- Lets a cook draw a crumb tray out from under an oven's conveyor, by feel, with a hand or an oven glove.
- Fixed for good to the tray's flat underside, which is about 455 mm wide and of 1 mm stainless. Datum: that underside, near the tray's outer end.
- It must not stand out beyond the tray's end, where people pass, nor reach into the tray.
- Free space below the tray.
- Pull: 30 N at most.
- Warm, greasy, washed with the tray.
- Two an oven, so 600 a year.

With the tray's end and inside both barred, the grip has to hang below. An angle is enough: a 20 mm flange lies against the tray for welding, and a 20 mm lip points down for the fingers to hook behind. At 160 mm long it takes four fingers in a glove.

It is 1.5 mm stainless 304, cut by laser with one bend. A 30 N pull at the lip's edge bends it with about 0.56 N m. Over a section of 160 x 1.5² / 6 = 60 mm³ that is 9 MPa.

Laser-cut edges are sharp, and this one is grasped without being seen, so the piece is tumbled after folding.

CAD program (CadQuery, mm):

```python
"""Drawer pull."""

import cadquery as cq

WALL = 1.5
LAP = 20  # flange, welded to the tray
DRAWER_PULL = (160, 20)

length, drop = DRAWER_PULL

# Sheet folded along y, inside radius WALL
result = (
    cq.Workplane("XZ", origin=(0, length / 2, 0))
    .polyline([(-LAP, 0), (0, 0), (0, -drop), (-WALL, -drop), (-WALL, -WALL), (-LAP, -WALL)])
    .close()
    .extrude(length)
    .edges("|Y")
    .edges(cq.selectors.NearestToPointSelector((0, 0, 0)))
    .fillet(2 * WALL)
    .edges("|Y")
    .edges(cq.selectors.NearestToPointSelector((-WALL, 0, -WALL)))
    .fillet(WALL)
)
```
